A busbar housing has a taller section in its middle, where the conductors cross. Design the cover that closes this section at the front, top, bottom and ends. Dimensions are in mm from the centre of the unit.

- It goes on from the front, over a finished housing.
- Front seats: two flat steel faces 63 forward, each 21 wide and 133 high, with outer edges at 123.5. They are painted, belong to the earthed housing and each have 4.9 holes 115 along, 34 up and down.
- Back: a flat lid lies 63 behind centre, with holes for 4.8 blind rivets at 0 and 110 either side, 87.5 up and down.
- Housing top and bottom: flat at 70. Their turned-down side edges start 130.5 along.
- Obstacles: fastener heads reach 76.5 high within 90 of the middle, and 72 high out to 111.
- Overall height at most 220.
- 900 N may rest on top.
- IP55 after sealing, indoors; never opened again.
- 400 a year.

Going on from the front decides the shape: a folded shell with an open back. It is 2 mm galvanised steel, laser cut, folded and powder coated, which needs no tooling of its own.

The front wall is bonded to the two seats and has one hole, for an earthing screw. At the back, lips 21 mm deep take the lid's rivets. They have to travel over the fastener heads at 76.5 mm, so their edges are at 77.5 mm, and this sets the height at 197 mm. The last 12 mm of each lip runs further down to close the corner.

The end flaps are 27.7 mm deep and stop 0.8 mm above the housing. They slide across it freely and leave a thin gap for sealant. Slits of 0.5 mm beside them let the corners fold, and are sealed afterwards.

With 900 N spread over the top, bending across the 126 mm span is (900 x 126/8)/(255 x 2²/6), about 83 MPa. A load on a small area still has to be tested for dents.

Bond and rivets alone would not surely earth the shell: powder coat and adhesive part it from the seats, and the rivet heads sit on the lid's paint. So the front wall has a 7 mm hole 115 mm along and 34 mm up, over the upper hole in the right-hand seat. It takes an M6 thread-forming screw, with a toothed washer that cuts through the shell's coat and sealant round its head. The housing's designer is asked to open that one hole in the seat from 4.9 to 5.5 mm, so that the screw forms its thread in bare steel. The path from shell to housing must measure at most 0.1 ohm.

CAD program (CadQuery, mm):

```python
"""Box shell."""

import cadquery as cq

WIDTH = 130
HEIGHT = 140
BOX_L, BOX_H = 255, 197
BOX_T, BOX_LIP, LIP_END, BOX_PLAY, SLIT = 2, 21, 12, 0.8, 0.5
LID_RIVET_HOLE = 4.9
LID_RIVET_Z = 87.5
LID_RIVET_PITCH = 110
EARTH_X, EARTH_Z, EARTH_HOLE = 115, 34, 7  # M6 earthing screw, into a seat's hole
BOX_Y = WIDTH / 2 - BOX_T  # faces that carry the box's front and lid
SHELL_W, SHELL_Y, FLAP_H = WIDTH - BOX_T, -BOX_T / 2, (BOX_H - HEIGHT) / 2 - BOX_PLAY
BOTH = (1, -1)
LIP_RIVETS = [(i * LID_RIVET_PITCH, s * LID_RIVET_Z) for i in (-1, 0, 1) for s in BOTH]


def folded(plane, left, right, top, left_end, right_end, t=BOX_T, r=BOX_T):
    """Section of bent sheet by its outside sizes: the legs hang from the top to their ends."""
    outer = r + t
    return (
        plane.moveTo(left, left_end)
        .lineTo(left, top - outer)
        .tangentArcPoint((outer, outer))
        .lineTo(right - outer, top)
        .tangentArcPoint((outer, -outer))
        .lineTo(right, right_end)
        .lineTo(right - t, right_end)
        .lineTo(right - t, top - outer)
        .tangentArcPoint((-r, r))
        .lineTo(left + outer, top - t)
        .tangentArcPoint((-r, -r))
        .lineTo(left + t, left_end)
        .close()
    )


corner = 2 * BOX_T + SLIT
front, back, top, lip = (BOX_T - WIDTH) / 2, BOX_Y - BOX_T / 2, BOX_H / 2, BOX_H / 2 - BOX_LIP

shell = folded(cq.Workplane("YZ"), -WIDTH / 2, BOX_Y, top, 0, lip).extrude(
    BOX_L / 2 - corner, both=True
)
flaps = folded(
    cq.Workplane("XZ", origin=(0, BOX_Y - corner, 0)),
    -BOX_L / 2, BOX_L / 2, top, top - FLAP_H, top - FLAP_H,
).extrude(SHELL_W - 2 * corner)
shell = shell.union(flaps)

# below the reliefs, the front, the lip and the end flaps run out to close the corners
below = top - corner
for y, depth in ((front, BOX_H / 2), (back, FLAP_H)):
    shell = shell.union(
        cq.Workplane("XY", origin=(0, y, below)).rect(BOX_L, BOX_T).extrude(corner - depth)
    )
shell = shell.union(
    cq.Workplane("XY", origin=(0, 0, below))
    .pushPoints([(e * (BOX_L - BOX_T) / 2, SHELL_Y) for e in BOTH])
    .rect(BOX_T, SHELL_W - 2 * (BOX_T + SLIT))
    .extrude(corner - FLAP_H)
)

# the lip passes over the housing's fastener heads
shell = shell.cut(
    cq.Workplane("XY", origin=(0, back, 0)).box(BOX_L - 2 * LIP_END, BOX_T, 2 * lip)
)
shell = shell.mirror("XY", union=True)
shell = shell.cut(
    cq.Workplane("XZ", origin=(0, BOX_Y, 0))
    .pushPoints(LIP_RIVETS)
    .circle(LID_RIVET_HOLE / 2)
    .extrude(BOX_T)
)

# the earthing screw passes through the front wall
shell = shell.cut(
    cq.Workplane("XZ", origin=(0, -BOX_Y, 0))
    .pushPoints([(EARTH_X, EARTH_Z)])
    .circle(EARTH_HOLE / 2)
    .extrude(BOX_T)
)

result = shell
```
